The mower's control panel is a bent sheet hood over a tray on the handlebar. Its two ends are open. Close them, and let the closures carry the panel on the tray.

Datum: floor under the track axis, x forward, z up. The hood's inside runs through (-478, 1139), (-478, 1171), (-369, 1171), (-299, 1085.5) and (-307, 1051.5), with 2 mm corner radii. The hood is 258 wide, and the closures must not stand out beyond it. The tray's upright flanges lie against the closures' inner faces, 127 from the middle, with M6 threads at (-394.3, 1112.8) and (-349.6, 1090.5). Front and back, the tray's floor reaches out under the closures; its top lies on the line through (-461.6, 1127.9) and (-303.2, 1048.9).

The load is the panel with its switches and a hand pressing on them. Rain runs over it. Two per machine, 800 a year; the panel is taken off for wiring.

A flat 2 mm DC01 sheet, laser-cut to the hood's inside line, drops into the open end and sits flush with its edge. The cut edge then holds the bent hood to shape while the two are welded, and the closed corner sheds rain.

Nothing bears on the lower edge, so I run it straight between the hood's two ends. It clears the tray's floor by 0.6 at the front and 2.4 at the back, so it must not come lower. That line lies almost parallel to the two threads and leaves 15 from each hole's centre to the edge, enough for an M6 head and sound metal round it.

The holes are 6.6, which takes up the scatter of a welded hood on a welded tray. With two bolts each side, the panel cannot rock when a button is pressed. Four bolts in all free it for wiring, once the push-on knob is off the rotor lever: the knob is 30 across, and the lever comes up through a slot in the hood only 12 wide.

The outline has no left or right hand, so one cut piece serves both ends.

The part in build123d (millimetres):

```python
"""Console side, drawn flat in the side view: x forward, y up from the floor (the brief's z), thickness along z."""

from math import acos, atan2, cos, degrees, dist, radians, sin, tan
from build123d import *

def polar(centre, radius, angle):
    return (centre[0] + radius * cos(radians(angle)), centre[1] + radius * sin(radians(angle)))


def bearing_of(a, b):
    return degrees(atan2(b[1] - a[1], b[0] - a[0]))


ORIGIN = (0, 0)
THIN = 2
SKIN_R = 2
CLEAR = {4: 4.5, 5: 5.5, 6: 6.6, 8: 9, 10: 11, 12: 13.5}  # clearance holes, ISO 273
TILT_AXIS = (208, 808)
BAR_ANGLE = 26.5
CONSOLE_TOP = 1173
CONSOLE_PATH = [(-305, 1051), (-297, 1086, SKIN_R), (-368, CONSOLE_TOP, SKIN_R), (-480, CONSOLE_TOP, SKIN_R), (-480, 1139)]
CONSOLE_SCREWS = [(-675, 4), (-625, 4)]


def rounded(corners, closed):
    """The lines and arcs along a run of corners."""
    points, stops = [Vector(*c[:2]) for c in corners], []
    for i, corner in enumerate(corners):
        here, size = points[i], corner[2] if len(corner) > 2 else 0
        if not size or not closed and i in (0, len(corners) - 1):
            stops.append((here,))
            continue
        back, on = (points[i - 1] - here).normalized(), (points[(i + 1) % len(points)] - here).normalized()
        half = acos(back.dot(on)) / 2
        if size < 0:
            stops += [(here - back * size,), (here - on * size,)]
        else:
            stops.append((here + back * size / tan(half), here + (back + on).normalized() * size * (1 / sin(half) - 1), here + on * size / tan(half)))
    edges = []
    for i, stop in enumerate(stops):
        following = stops[(i + 1) % len(stops)][0]
        if len(stop) > 1:
            edges.append(Edge.make_three_point_arc(*stop))
        if (closed or i < len(stops) - 1) and (following - stop[-1]).length > 1e-6:
            edges.append(Edge.make_line(stop[-1], following))
    return edges


def face_of(edges):
    face = Face(Wire(edges))
    return face if face.normal_at().Z > 0 else -face


def offset_path(corners, t):
    """Both faces of a sheet that lies to the left of a path; a corner's third number is its inside radius."""
    points = [Vector(*c[:2]) for c in corners]
    ways = [(b - a).normalized() for a, b in zip(points, points[1:])]
    near, far = [], []
    for corner, here, a, b in zip(corners, points, [ways[0], *ways], [*ways, ways[-1]]):
        r, left_turn = corner[2] if len(corner) > 2 else 0, a.cross(b).Z > 0
        there = here + Vector(0, 0, 1).cross(a + b) * t / (1 + a.dot(b))
        near.append((here.X, here.Y, r + t * left_turn))
        far.append((there.X, there.Y, r + t * (not left_turn)))
    return near, far


class Outline(BaseSketchObject):
    """A closed outline through corners."""

    def __init__(self, corners, mode=Mode.ADD):
        super().__init__(face_of(rounded(corners, True)), mode=mode)


class Holes(BaseSketchObject):
    """Round holes of one diameter."""

    def __init__(self, d, centres, mode=Mode.SUBTRACT):
        super().__init__(Compound([Face(Wire.make_circle(d / 2)).moved(Location((*c[:2], 0))) for c in centres]), mode=mode)


def on_bar(at):
    """The side view's (x, z) of a place given along the handlebar."""
    return polar(TILT_AXIS, dist(ORIGIN, at), bearing_of(ORIGIN, at) - BAR_ANGLE)


with BuildPart() as p:
    with BuildSketch():
        inside = offset_path(CONSOLE_PATH, THIN)[1]
        Outline([inside[0][:2], *inside[1:-1], inside[-1][:2]])
        Holes(CLEAR[6], [on_bar(at) for at in CONSOLE_SCREWS])
    extrude(amount=THIN)

result = p.part
```
